- Front cover of a motor starter on a column. Datum: the centre of the box's back; measure up, across and out.
- The tray is 116 mm wide and 318 mm high. Its rim is 57.6 mm out at both ends and rises at 35° to 98 mm over the middle 202 mm.
- A sponge gasket, 3 mm thick and pressed to 2, lies between rim and lid.
- The tray's ends have M4 nuts 36 mm to either side, 48 mm out.
- Two cheeks of 1.5 mm sheet are welded under the long edges and lap the tray's sides.
- It carries a start button, 29 mm across, and a stop button with a 44 mm disc, both for 22.5 mm holes. Their contacts have room from 20 mm below centre to 80 mm above.
- It needs an M4 earth stud.
- IP54, dusty room; 60 a year.

The rim has the same profile on both sides of the box, so a single strip with four bends can follow it. I use 1.5 mm DC01, laser-cut with all its holes, bent from the ends inward and painted. The inside stands 2 mm off the rim all along, which is the pressed gasket.

At 119.6 mm wide, the lid leaves the cheeks 0.3 mm of play on each side of the tray. Lengthways, the end legs are 319 mm apart inside, which gives 0.5 mm at each end. At 318 mm, just the height of the tray, paint or a slightly tight bend would keep the lid from going on.

Both end legs lap the tray by 19.6 mm, which puts the screws 10 mm from the edge. Their holes are 5.5 mm for M4, so the lid can be pushed down on the gasket before they are tightened. The screws enter from the ends and leave the front free.

The stop button sits at the centre and the start button 46 mm above it, which leaves 9.5 mm between the disc and the start button. The earth stud's 4 mm hole is low on the left, clear of both contacts.

The part in CadQuery (millimetres):

```python
"""Starter lid."""

import math
import cadquery as cq


def tan(degrees):
    return math.tan(math.radians(degrees))


CLEAR = {4: 4.5, 5: 5.5, 6: 6.6, 8: 9, 10: 11, 12: 13.5, 16: 17.5}
EDGE_BREAK = 0.2  # brushed onto the cut edges of pieces that are too large for the tumbler
BOX_W = 116
BOX_H = 318
BOX_D = 100
BOX_END = 60
BOX_SLOPE = 35
BOX_T = 1.5
LID_LAP = 22
LID_PLAY = 0.5  # between each end leg and the tray, for paint and bending
LID_SCREW_Z = 48
LID_SCREW_X = 36
LID_W = BOX_W + 2 * BOX_T + 0.6
BOX_FRONT = BOX_H / 2 - (BOX_D - BOX_END) / tan(BOX_SLOPE)
BUTTON_HOLE, START_AT, STOP_BUTTON_AT = 22.5, 46, 0  # IEC 60947-5-1 holes
STUD_HOLE = 4
LID_STUD = (-30, -70)

LID_TURN = 90 - BOX_SLOPE


def hood(t, bend):
    """The block under the lid's inner face, grown by t, with its bends rounded."""
    end = BOX_H / 2 + LID_PLAY + t
    foot = BOX_END - LID_LAP
    shoulder = BOX_END - LID_PLAY * tan(BOX_SLOPE) + t * tan(LID_TURN / 2)
    front = BOX_FRONT + t * tan(BOX_SLOPE / 2)
    top = BOX_D + t
    return (
        cq.Workplane("YZ")
        .polyline([(-end, foot), (-end, shoulder), (-front, top), (front, top), (end, shoulder), (end, foot)])
        .close()
        .extrude(LID_W / 2, both=True)
        .edges("|X and (not <Z)")
        .fillet(bend)
    )


def make_starter_lid():
    lid = hood(BOX_T, 2 * BOX_T).cut(hood(0, BOX_T))
    lid = lid.faces("|X or <Z").edges().chamfer(EDGE_BREAK)

    front = cq.Workplane("XY", origin=(0, 0, BOX_D))
    buttons = (
        front.pushPoints([(0, START_AT), (0, STOP_BUTTON_AT)])
        .circle(BUTTON_HOLE / 2)
        .extrude(2 * BOX_T, both=True)
    )
    stud = front.center(*LID_STUD).circle(STUD_HOLE / 2).extrude(2 * BOX_T, both=True)
    screws = (
        cq.Workplane("XZ")
        .pushPoints([(-LID_SCREW_X, LID_SCREW_Z), (LID_SCREW_X, LID_SCREW_Z)])
        .circle(CLEAR[5] / 2)
        .extrude(BOX_H, both=True)
    )
    return lid.cut(buttons).cut(stud).cut(screws)


result = make_starter_lid()
```
